- Load-carrying half of a folding handle that plugs and unplugs a drive carrier. A moulded grille clips into it from the front.
- Datum: drive's middle (x), carrier's front wall (y, rearward), bay floor (z).
- Pivot: a 2.0 pin at x 34, y -2.9, between steel ears at z 0.5 to 1.3 and 16.0 to 16.8. A spring on it is 3.7 across and 5.6 high, at mid-height.
- Bay edge to pull and push on: inner end x 38.0, y -5.7 to -4.7 with the carrier home, its front flat out to x 42; behind it the bay is open to x 40.0. With the handle open, nothing may pass x 38.0 behind the edge.
- Travel wanted: 3.5 mm each way against 60 N.
- A hand gives up to 25 N at x -11.5, even when the drive has bottomed.
- A latch hook 7.6 high holds it at x -15.8 to -14.6, y -5.2.
- The hook sits in a fixed housing to the left, 16.8 high. The housing's end slants from x -11.4 at the wall to x -17.7 at its front, y -9.4, and has a slot 8 high at mid-height, through which the handle meets the hook.
- The wall's right-hand bend, radius 1.45 about x 34.5, y 1.45, can serve as a stop.
- Visible; 500,000 a year.

The edge is 4 mm from the pivot and the hand 45, so short claws give the force. Their noses turn at 5.0 mm: a ratio of 9:1, and 4.3 mm of draw. With 25 N on a bottomed drive each claw takes about 120 N, or some 120 MPa at its neck. That calls for metal, and the hooked shape for casting: hot-chamber zinc, tumbled and satin nickel plated.

Two 1 mm plates show above and below. A post at the free end carries the lip for the hook, and a web near the pivot ties in two knuckles, with the spring between them. The bores are 2.25, for plating and mismatch.

The plates' right ends form heels that push on the edge's front as the handle opens. At 65° hollows in the claws' backs seat on the wall's bend, and the noses have drawn in to x 37.7. The lip's corners are cut 1.3, to find the latch if the handle droops.

CAD program (CadQuery, mm):

```python
"""Lever frame. Closing, its claws' noses bear flat behind the bay's edge and draw the drive 4 in; opening, the plates' heels push it 4 out."""

from math import radians, tan
import cadquery as cq

HEIGHT, FRONT = 16.8, -9.4
MID = HEIGHT / 2
DRAFT = 0.5
SLIP = 0.1
CORNER = 0.4
SHEET, BEND = 0.8, 0.65
KNEE = BEND + SHEET
BAY = 70.3 / 2
WALL_XS = (-36.2, BAY - BEND)
WALL_FOOT = 0.5
PIVOT = (34, -2.9)
HOUSING_TIP = -11.1
SPLIT_ANGLE = 35
SEAM = 0.35
EDGE = 0.25
THIN_WALL = 1.2
PIN_AT = (-15.2, -1.9)
CATCH_HIGH = 7.6
HOOK_Y = -3.4
HOOK_BITE = 1.2
PLATE, LEVER_BACK, LEVER_RIGHT, OPEN = 1, -0.3, 38.6, 65
PLATE_HEEL = [(LEVER_RIGHT - 0.7, FRONT, 0.6), (LEVER_RIGHT, FRONT + 0.7, 0.6), (36.9, -6.3, 0.8), (32.3, -5.5, 3)]
PLATE_ENDS, PLATE_STEP = (24.6, 29.3), (19.7, -7.2)  # where the plates leave the ears, and where the lower one steps back under the grille
PLATE_RAMP = (0.6, 0.5)  # the lower plate's rear edge rides up on the bay's floor
MARKS, MARK_D, MARK_DEEP = [(-10.8, -5.3), (28.4, -5.3)], 3.4, 0.15
WINDOW_XS = (-10.4, 24.1)
SIDE = 1
LATCH_Y = PIN_AT[1] + HOOK_Y + SLIP  # the face that the hook holds
LATCH_THICK, LATCH_RAMP, LATCH_LEAD, SIDE_GAP = 1.4, (0.75, 1.1), 1.3, 0.1
POST_RIGHT, POST_BACK = WINDOW_XS[0] - SIDE - SIDE_GAP, -2.1
ARM_X = WINDOW_XS[1] + 3.1
WEB_XS, WEB_FRONT = (ARM_X + SIDE_GAP, 34.5), LATCH_Y - 1.3
KNUCKLE_R, KNUCKLE_GAP, KNUCKLE_ZS = 2.5, 6, (WALL_FOOT + SHEET + 0.05, HEIGHT - SHEET - 0.4)
KNUCKLE_PLAY = 0.25  # the bores run on the rivet as cast and plated
CLAW = [(0, -2.4), (2.2, -2), (3.7, -1.2, 0.8), (5.05, -2, 0.5), (5.7, -0.6, 0.5), (4.6, 0.3), (0, 0.3)]  # a hook, about the pivot
RIVET_D = 2


def about(middle, size):
    return middle - size / 2, middle + size / 2


def split(y, seam=0):
    """A point of the slanted seam between the housing and the lever."""
    return HOUSING_TIP + seam + y * tan(radians(SPLIT_ANGLE)), y


def outline(corners):
    """Sketches a face from its corners (u, v), or (u, v, radius) where one is rounded."""
    points = [c[:2] for c in corners]
    sketch = cq.Sketch().polygon([*points, points[0]])
    for u, v, r in (c for c in corners if len(c) == 3):
        sketch = sketch.reset().vertices(cq.selectors.NearestToPointSelector((u, v, 0))).fillet(r)
    return sketch.reset()


PLATE_FRONTS = [(*split(PLATE_STEP[1], SEAM), CORNER), (*PLATE_STEP, CORNER), (PLATE_STEP[0], FRONT, CORNER)], [(*split(FRONT, SEAM), CORNER)]
PLATE_PLANS = [[*front, *PLATE_HEEL, (x, LEVER_BACK, 0.5), split(LEVER_BACK, SEAM)] for front, x in zip(PLATE_FRONTS, PLATE_ENDS)]  # lower, upper


def lever_room(reach):
    """The room between the lever's plates; its draft opens to front and rear from the latch face."""
    fall = reach * tan(radians(DRAFT))
    floor = [(LATCH_Y - reach, PLATE - fall), (LATCH_Y, PLATE), (LATCH_Y + reach, PLATE - fall)]
    return (
        cq.Workplane("YZ")
        .polyline([*floor, *[(y, HEIGHT - z) for y, z in reversed(floor)]])
        .close()
        .extrude(LEVER_RIGHT + reach, both=True)
    )


def ear_recess(z, way, plan, x):
    depth = way * 2 * PLATE
    return (
        cq.Workplane("XY", origin=(x + 1, WEB_FRONT, z))
        .rect(LEVER_RIGHT + 1 - x, -WEB_FRONT, centered=False)
        .extrude(depth)
        .cut(cq.Workplane("XY", origin=(0, 0, z)).placeSketch(outline(plan)).extrude(depth))
    )


(px, py), tip, lip_back = PIVOT, PIN_AT[0] - HOOK_BITE / 2, LATCH_Y + LATCH_THICK

# two plates
room = lever_room(-FRONT)
lower, upper = [
    cq.Workplane("XY", origin=(0, 0, z)).placeSketch(outline(plan)).extrude(MID).cut(room).faces(side).edges().fillet(EDGE)
    for z, plan, side in zip((0, MID), PLATE_PLANS, ("<Z", ">Z"))
]
ramp = (
    cq.Workplane("YZ")
    .polyline([(LEVER_BACK - PLATE_RAMP[0], 0), (LEVER_BACK, 0), (LEVER_BACK, PLATE_RAMP[1])])
    .close()
    .extrude(LEVER_RIGHT, both=True)
)
lower = lower.cut(ramp)

# a post and a web join the plates
post = (
    cq.Workplane("XY", origin=(0, 0, MID))
    .polyline([split(LATCH_Y, SEAM + SLIP), (POST_RIGHT, LATCH_Y), (POST_RIGHT, POST_BACK), split(POST_BACK, SEAM + SLIP)])
    .close()
    .extrude(MID - PLATE / 2, both=True)
)
web = (
    cq.Workplane("XY", origin=(0, 0, MID))
    .placeSketch(outline([
        (WEB_XS[0], WEB_FRONT), (WEB_XS[1], WEB_FRONT), (WEB_XS[1], LATCH_Y), (WEB_XS[0] + THIN_WALL, LATCH_Y, CORNER),
        (WEB_XS[0] + THIN_WALL, POST_BACK), (WEB_XS[0], POST_BACK),
    ]))
    .extrude(MID - PLATE / 2, both=True)
)
lever = post.union(lower).union(upper).union(web)

# lip for the catch
lip = (
    cq.Workplane("XY", origin=(0, 0, MID))
    .polyline([(tip, LATCH_Y), (POST_RIGHT, LATCH_Y), (POST_RIGHT, lip_back), (tip + LATCH_RAMP[0], lip_back), (tip, lip_back - LATCH_RAMP[1])])
    .close()
    .extrude(CATCH_HIGH / 2, both=True)
)
leads = (  # its corners lead a drooping lever into the housing's slot
    cq.Workplane("XZ", origin=(0, LATCH_Y, 0))
    .pushPoints([(tip, z) for z in about(MID, CATCH_HIGH)])
    .polygon(4, 2 * LATCH_LEAD)
    .extrude(-LATCH_THICK)
)
lever = lever.union(lip).cut(leads)

for way in (1, -1):  # knuckles and cam claws
    plane = cq.Workplane("XY", origin=(0, 0, MID + way * KNUCKLE_GAP / 2))
    depth = way * (HEIGHT - KNUCKLE_GAP - PLATE) / 2
    knuckle = (
        plane.polyline([(px - KNUCKLE_R - 0.5, WEB_FRONT), (WEB_XS[1], WEB_FRONT), (px + KNUCKLE_R, py), (px - KNUCKLE_R, py)])
        .close()
        .extrude(depth)
    )
    claw = plane.placeSketch(outline([(px + x, py + y, *r) for x, y, *r in CLAW])).extrude(depth)
    barrel = plane.moveTo(px, py).circle(KNUCKLE_R).extrude(depth)
    seat = (  # open, their backs seat on the right rail's bend
        plane.transformed(offset=(px, py, 0), rotate=(0, 0, -OPEN))
        .moveTo(WALL_XS[1] - px, KNEE - py)
        .circle(KNEE)
        .extrude(depth)
    )
    lever = lever.union(knuckle.union(claw).union(barrel).cut(seat))

for z, way, plan, x in zip(KNUCKLE_ZS, (-1, 1), PLATE_PLANS, PLATE_ENDS):
    lever = lever.cut(ear_recess(z, way, plan, x))

lever = lever.cut(cq.Workplane("XY").moveTo(px, py).circle((RIVET_D + KNUCKLE_PLAY) / 2).extrude(HEIGHT))

for z in (0, HEIGHT - MARK_DEEP):  # ejector seats
    lever = lever.cut(cq.Workplane("XY", origin=(0, 0, z)).pushPoints(MARKS).circle(MARK_D / 2).extrude(MARK_DEEP))

result = lever
```
